A toy tractor's rear axle bracket and roof posts need a member across the frame to hold them. Measure sideways from the tractor's centre line.

- Above: the main frame beam, 12.5 mm wide, held by one vertical M4 screw at 0.
- Above, at ±25.4 mm: the feet of two roof posts, each on a vertical M4 screw.
- Below: a 12.7 mm wide steel bracket, clamped by the same three screws. Its flat underside contact runs to ±30.7 mm, and its legs hang down at about ±32 mm.
- Each leg pushes up with 19.5 N when a child leans on the tractor.
- Height between the frame beam and the bracket: 12.5 mm.
- Spare holes on the 12.7 mm grid help its reuse in other models.
- Make 12,000 a year, for indoor play and many rebuilds.

Three vertical screws fix the layout: upright holes at 0 and ±25.4 mm. I put crossways holes at ±12.7 mm between them, for other models.

Bending is mild. Beside the middle sleeve the moment is 19.5 × 28.8 = 562 N·mm, and a channel 12.5 mm square with 1.6 mm walls sees 562 × 7.7/846 = 5 MPa. ABS is ample, and moulding gives all the holes in one shot.

What matters more is clamping. The beam is cored from below to keep its walls even, so each screw gets a 6.8 mm sleeve that reaches the steel bracket. The outer two sleeves are tied to the end walls by a rib. More ribs stand beside the crossways holes.

The beam is 63.3 mm long, which covers the bracket's whole flat. Its ends have 1 degree of draft and a shallow square panel, 0.1 mm deep.

The part in build123d (millimetres):

```python
"""Cross beam."""

from math import copysign, radians, tan
from build123d import *

PITCH = 12.7
HOLE = 4.2
BEAM, BEAM_EDGE = 12.5, 1  # the outer edges are rounded, all but those round the open underside
CROSS_HOLES = 5
BEAM_WALL, BEAM_SLEEVE, BEAM_RIB, BEAM_RIB_AT = 1.6, 6.8, 1, 3.4  # cored from below, with sleeves and ribs
DRAFT, CORE_DRAFT = 1, 0.6
MARK_DEPTH = 0.1
SPOT_D = 4.5
END_PANEL = 9
END_SPOT_D = 2.5


def row(count):
    return [(i - (count - 1) / 2) * PITCH for i in range(count)]


SIDES = (-1, 1)
ON_BASE = (Align.CENTER, Align.CENTER, Align.MIN)


def beam_length(holes):
    return (holes - 1) * PITCH + BEAM


def beam_outside(holes):
    """Along X, standing on z = 0; only the ends have draft."""
    length = beam_length(holes)
    with BuildPart() as bar:
        with BuildSketch(Plane.XZ):
            Trapezoid(length, BEAM, 90 - DRAFT, align=(Align.CENTER, Align.MIN))
        extrude(amount=BEAM / 2, both=True)
        fillet(bar.edges().filter_by(lambda edge: edge.center().Z > 0), BEAM_EDGE)
    return bar.part


def beam_room(holes, uprights, crossways):
    """The hollow under a beam. A sleeve carries each upright screw, and ribs beside each crossways hole keep the walls apart"""
    depth = BEAM - BEAM_WALL
    flare = depth * tan(radians(CORE_DRAFT))
    ribs = uprights + [x + side * BEAM_RIB_AT for x in crossways for side in SIDES if abs(x + side * BEAM_RIB_AT) < row(holes)[-1]]
    with BuildPart() as room:
        with BuildSketch():
            Rectangle(beam_length(holes) - 2 * BEAM_WALL, BEAM - 2 * BEAM_WALL)
        extrude(amount=depth, taper=CORE_DRAFT)
        with Locations([(x, 0) for x in uprights]):
            Cone(BEAM_SLEEVE / 2, BEAM_SLEEVE / 2 + flare, depth, align=ON_BASE, mode=Mode.SUBTRACT)
        with BuildSketch(Plane.XZ):
            with Locations([(x, depth) for x in ribs]):
                Trapezoid(BEAM_RIB + 2 * flare, depth, 90 - CORE_DRAFT, rotation=180, align=(Align.CENTER, Align.MIN))
        extrude(amount=BEAM / 2, both=True, mode=Mode.SUBTRACT)
        for x in {row(holes)[0], row(holes)[-1]} & set(uprights):  # a sleeve at the end is tied to the end wall
            with BuildSketch(Plane.YZ.offset(x)):
                with Locations((0, depth)):
                    Trapezoid(BEAM_RIB + 2 * flare, depth, 90 - CORE_DRAFT, rotation=180, align=(Align.CENTER, Align.MIN))
            extrude(amount=copysign(BEAM / 2, x), mode=Mode.SUBTRACT)
        fillet(room.edges().group_by(Axis.Z)[-1], BEAM_WALL / 4)
    return room.part


def cross_beam_outside():
    bar, end = beam_outside(CROSS_HOLES), (beam_length(CROSS_HOLES) - BEAM * tan(radians(DRAFT))) / 2
    ends = [Plane((side * end, 0, BEAM / 2), x_dir=(0, 1, 0), z_dir=(side, 0, tan(radians(DRAFT)))) for side in SIDES]
    with BuildPart() as outside:
        add(bar)
        with BuildSketch(*ends):
            RectangleRounded(END_PANEL, END_PANEL, BEAM_EDGE)
            Circle(END_SPOT_D / 2, mode=Mode.SUBTRACT)
        with BuildSketch(Plane.XY.offset(BEAM)):
            with Locations((row(CROSS_HOLES)[1], 0)):
                Circle(SPOT_D / 2)
        extrude(amount=-MARK_DEPTH, mode=Mode.SUBTRACT)
    return outside.part


def beam(outside, holes, uprights, crossways):
    room = beam_room(holes, uprights, crossways)
    with BuildPart() as part:
        add(outside)
        add(room, mode=Mode.SUBTRACT)
        with Locations([(x, 0) for x in uprights]):
            Cone(HOLE / 2 + BEAM * tan(radians(CORE_DRAFT)), HOLE / 2, BEAM, align=ON_BASE, mode=Mode.SUBTRACT)
        with Locations(Plane.XZ), Locations([(x, BEAM / 2) for x in crossways]):
            Cylinder(HOLE / 2, BEAM, mode=Mode.SUBTRACT)
    return part.part


CROSS_BEAM = (CROSS_HOLES, row(CROSS_HOLES)[::2], row(CROSS_HOLES)[1::2])

result = beam(cross_beam_outside(), *CROSS_BEAM)
```
